Inner bearing of a toy car's wheel axle, 400,000 a year. The gear housing round it is ABS, which would wear quickly against a turning steel axle in sandy water.

Heights from the floor of a blind pocket in that housing:
- The pocket is 2 mm deep. Its outline can be cut to suit the bearing, within a 12 mm circle.
- The axle's steel journal is 7.5 mm in diameter and lies from 0.2 to 2.7 mm, with a 0.3 mm chamfer on its end. It enters from the open side. Pushed inward, the wheel meets the axle's outer bearing after 0.3 mm.
- A plastic gear, free to slide along the axle, begins at 2.7 mm, with a thrust face 9.2 mm in diameter. It needs a face to run against, with 0.2 mm of float.
- Radial load: 55 N in a hard landing, far less when driving. Speed up to 875 rpm.
- The bearing must not turn in its pocket, and must need no oiling.

Acetal slides on steel with water as its only lubricant, and a piece this small costs little to mould.

The outside is a hexagon, 10 mm across flats, so it can't turn even if the press fit relaxes. Its corners measure 11.5 mm, inside the allowed circle. The housing's pocket should be 0.06 mm smaller, to hold it during assembly.

The bore is 7.7 mm. That gives 0.2 mm of play, enough for swelling and fine grit, and leaves 1.15 mm of wall at the flats. A 0.2 mm lead-in on the open side guides the journal.

At 2.5 mm long the liner stands 0.5 mm out of the pocket. Its end is then the thrust face for the gear, with the 0.2 mm of float asked for, and the gear keeps it from backing out.

The liner is open at the floor, and the gear slides on the axle, so its thrust face doesn't stop the axle. With the journal's end at 0.2 mm, an inward push would close that gap before the wheel meets its outer bearing at 0.3 mm, and the turning steel would wear 0.1 mm into the ABS. The axle's designer is therefore asked to cut the journal's end back by 0.3 mm, to start at 0.5 mm. Pushed fully in, it then stays 0.2 mm clear of the floor. The liner keeps its own length of 2.5 mm, for the gear's float.

Between the shortened journal's chamfer and the lead-in, 1.5 mm of the bore carries load. The landing load makes 55 / (7.5 × 1.5) = 4.9 MPa, which is light.

The part in FreeCAD (millimetres):

```python
"""Axle liner."""

import math
import FreeCAD as App
import Part
from FreeCAD import Vector

AXLE_LINER = 10
LINER_PLAY = 0.2
LINER_L = 2.5  # ends 0.2 short of the gear
AXLE = dict(head=7.5, head_l=2.2, neck=5.2, neck_l=5.5, d=4.95, end=4.2, end_l=12)  # the head is cut back 0.3, to clear the pocket's floor

flats = AXLE_LINER
journal = AXLE["head"]
length = LINER_L
lead = 0.2

# hexagon with a corner on +x
corner_r = flats / 2 / math.cos(math.radians(30))
corners = [
    Vector(corner_r * math.cos(math.radians(60 * k)), corner_r * math.sin(math.radians(60 * k)), 0)
    for k in range(6)
]
bearing = Part.Face(Part.makePolygon(corners + [corners[0]])).extrude(Vector(0, 0, length))

# bore, with a chamfer that flares at the top
r = (journal + LINER_PLAY) / 2
bearing = bearing.cut(Part.makeCylinder(r, length))
bearing = bearing.cut(Part.makeCone(r, r + lead, lead, Vector(0, 0, length - lead)))

result = bearing
Part.show(result)
```
